A load deck turns by hand on a ball ring and has to lock straight, across and at 45°, with no step over 30°. Your part is the fixed half of that lock.

Heights count from the top face of the ball ring's fixed outer ring, radii from the turning axis. Twelve M12 cap screws on a 340 mm circle, the first 15° from the lock's line, pass through your part and the outer ring. The turning inner ring reaches radius 147.5 and stands 3 mm higher. The deck's underside sweeps past at 35 mm. A 20 mm round rod slides radially at height 13; its tip rests at radius 187 and draws back 24 mm. The rod's support begins at radius 210. With a full load off centre on a slope, the rod pushes sideways with 19 kN. Rain and grit reach the part. 120 a year.

Straight, across and 45° call for a multiple of eight positions, and eight alone would step by 45°. Sixteen notches give 22.5°.

The ring is laser-cut from 20 mm S355, notches included, then drilled and zinc-plated. Twenty millimetres puts the rod's widest line inside the thickness, and with 12 mm screw heads on top it leaves 3 mm under the deck.

The outside is 414 mm, 3 mm short of the rod's support. The notches are 20 mm deep, so the drawn rod clears the rim by 4 mm. They are 20.6 mm wide, and their outer 3 mm flare to catch a rod that arrives slightly off. Where a notch and a screw hole share an angle, 10 mm of steel remain between them. The 304 mm bore clears the turning ring by 4.5 mm.

A round rod on a flat flank touches along a line, so the flanks will bed in under the full 19 kN. That needs a test.

The model, in CadQuery:

```python
"""Index ring."""

import math
import cadquery as cq

RING_SCREWS = 12
RING_PCD_OUT = 340
INDEX_OD, INDEX_ID, INDEX_T, INDEX_NOTCHES, NOTCH_DEEP = 414, 304, 20, 16, 20
LOCK_D = 20


def polar(radius, angle):
    return radius * math.cos(math.radians(angle)), radius * math.sin(math.radians(angle))


def circle_of(diameter, number, start=0):
    return [polar(diameter / 2, start + 360 * k / number) for k in range(number)]


RING_PLACES_OUT = circle_of(RING_PCD_OUT, RING_SCREWS, 15)

r, half = INDEX_OD / 2, LOCK_D / 2 + 0.3
notch = (
    cq.Workplane("XY")
    .polyline([(r - NOTCH_DEEP, -half), (r - 3, -half), (r + 1, -half - 4), (r + 1, half + 4), (r - 3, half), (r - NOTCH_DEEP, half)])
    .close()
    .extrude(INDEX_T)
)

ring = cq.Workplane("XY").circle(r).circle(INDEX_ID / 2).extrude(INDEX_T)
for k in range(INDEX_NOTCHES):
    ring = ring.cut(notch.rotate((0, 0, 0), (0, 0, 1), 360 * k / INDEX_NOTCHES))
ring = ring.faces(">Z").workplane(origin=(0, 0, INDEX_T)).pushPoints(RING_PLACES_OUT).hole(13.5)

result = ring
```
